The cable trunk of a robot arm comes up through the middle of its turning axis and has to be held high above the turret's deck, so that a long free length shares the twist of ±180°.

Datum: the turning axis at the deck's top face; x forward, y left. Hold these bundles in standard clamps, each with one M6 screw 11 mm beside the bundle, which lies 2.5 mm off the clamp's seat:
- trunk, 35 mm, upright, at x 17, y −56, 306 mm up
- wrist bundle, 24 mm, level and running forward, about 390 mm up at y −61
- a 20 mm branch going down, at x 47, y −95, 170 mm up

Another 20 mm branch crosses from left to right at x −58, 372 mm up, and must not chafe. The deck is iron and free for fixing round x 30, y −115. Behind, at x −135, y −78, stands a motor with a flange 230 mm across; its cap ends 291 mm up. Loads are only the cables' weight and twist. 400 a year.

One upright plate at y −76 can serve all four bundles: trunk and wrist bundle on its left face, the descending branch on its right. The crossing branch goes through a 72 mm hole in the plate's head, which leaves room all round a 20 mm sleeve.

The stand is laser-cut from 6.35 mm S235 and bent once. That thickness takes M6 threads directly, so the clamps need no nuts behind the plate, where a hand hardly reaches. It also keeps a stand 434 mm tall stiff against the trunk's twist.

The bent foot is 62 mm wide and reaches 56 mm to the right. Two M8 screws, 34 mm apart, hold it to the deck.

The outline follows the clamps: a broad stem, an arm forward for the wrist bundle, and a ring of about 26 mm round the hole. The upright plate's corners are rounded, since cables lie against them. That alone would round the outline only, and leave the laser's square edges round the hole and along the rim. Nothing holds the crossing branch in the middle of its hole, so it can sag through the 26 mm of room onto the edge, and a square one would chafe it. The hole and the rim therefore have a 2 mm radius on both faces, ground on while the plate is still flat; along the rim it runs on round the bend and down the sides of the foot. Paint finishes it.

The part in FreeCAD (millimetres):

```python
"""Cable stand. Here x points up, y backward and z to the right; the origin is on the deck, at the brief's x 0, y -76."""

import math
import FreeCAD as App
import Part
from FreeCAD import Vector

CLEAR = {3: 3.4, 4: 4.5, 5: 5.5, 6: 6.6, 8: 9, 10: 11, 12: 13.5, 16: 17.5, 20: 22}
STAND_Y, STAND_T = -76, 6.35


def outline(points):
    """A polygon of (x, y) or (x, y, corner radius)."""
    corners = [Vector(p[0], p[1], 0) for p in points]
    bends = []
    for i, (x, y, *r) in enumerate(points):
        p = corners[i]
        if not r:
            bends.append((p, None, p))
            continue
        u = (corners[i - 1] - p).normalize()
        v = (corners[(i + 1) % len(corners)] - p).normalize()
        half = u.getAngle(v) / 2
        reach = r[0] / math.tan(half)
        middle = p + (u + v).normalize() * (r[0] / math.sin(half) - r[0])
        bends.append((p + u * reach, middle, p + v * reach))
    edges = []
    for i, (start, middle, stop) in enumerate(bends):
        edges.append(Part.LineSegment(bends[i - 1][2], start).toShape())
        if middle:
            edges.append(Part.Arc(start, middle, stop).toShape())
    return Part.Face(Part.Wire(edges))


STAND_HOLES = [(x, STAND_Y - 38) for x in (12, 46)]
STAND_CLIPS = [(306, -46), (366, -122), (170, -26)]  # trunk, wrist bundle, the branch that goes down

t = STAND_T
plate = [(306, 2, 12), (310, 84, 8), (346, 120, 8), (398, 120, 8), (434, 84, 8), (434, 32, 8), (398, -4, 8), (350, -10, 12), (350, -70, 20), (400, -106, 10), (400, -138, 10), (340, -138, 20), (240, -60, 40)]
y0, y1 = -60, 2
flange = 56
holes = [(372, 58, 72)]
flange_holes = [(-x, STAND_Y - y, CLEAR[8]) for x, y in STAND_HOLES]

bend = 2.5 * t  # outside radius
foot = outline([(bend, y0), (bend, y1), *plate]).extrude(Vector(0, 0, t))

outer = bend - bend * math.sqrt(0.5)
inner = bend - (bend - t) * math.sqrt(0.5)
profile = Part.Wire([
    Part.LineSegment(Vector(0, y0, bend), Vector(0, y0, flange)).toShape(),
    Part.LineSegment(Vector(0, y0, flange), Vector(t, y0, flange)).toShape(),
    Part.LineSegment(Vector(t, y0, flange), Vector(t, y0, bend)).toShape(),
    Part.Arc(Vector(t, y0, bend), Vector(inner, y0, inner), Vector(bend, y0, t)).toShape(),
    Part.LineSegment(Vector(bend, y0, t), Vector(bend, y0, 0)).toShape(),
    Part.Arc(Vector(bend, y0, 0), Vector(outer, y0, outer), Vector(0, y0, bend)).toShape(),
])
upright = Part.Face(profile).extrude(Vector(0, y1 - y0, 0))

part = foot.fuse(upright).removeSplitter()
for x, y, d in holes:
    part = part.cut(Part.makeCylinder(d / 2, t, Vector(x, y, 0)))
for y, z, d in flange_holes:
    part = part.cut(Part.makeCylinder(d / 2, t, Vector(0, y, z), Vector(1, 0, 0)))

rims = [e for e in part.Edges if e.CenterOfMass.x > bend + 1 and abs(e.CenterOfMass.z - t / 2) > 1]
part = part.makeFillet(2, rims)  # hole and rim, on both faces, so that no cable chafes; the rim's radius runs on along the foot

for x, y in STAND_CLIPS:
    part = part.cut(Part.makeCylinder(6 / 2, t, Vector(x, y, 0)))

result = part
Part.show(result)
```
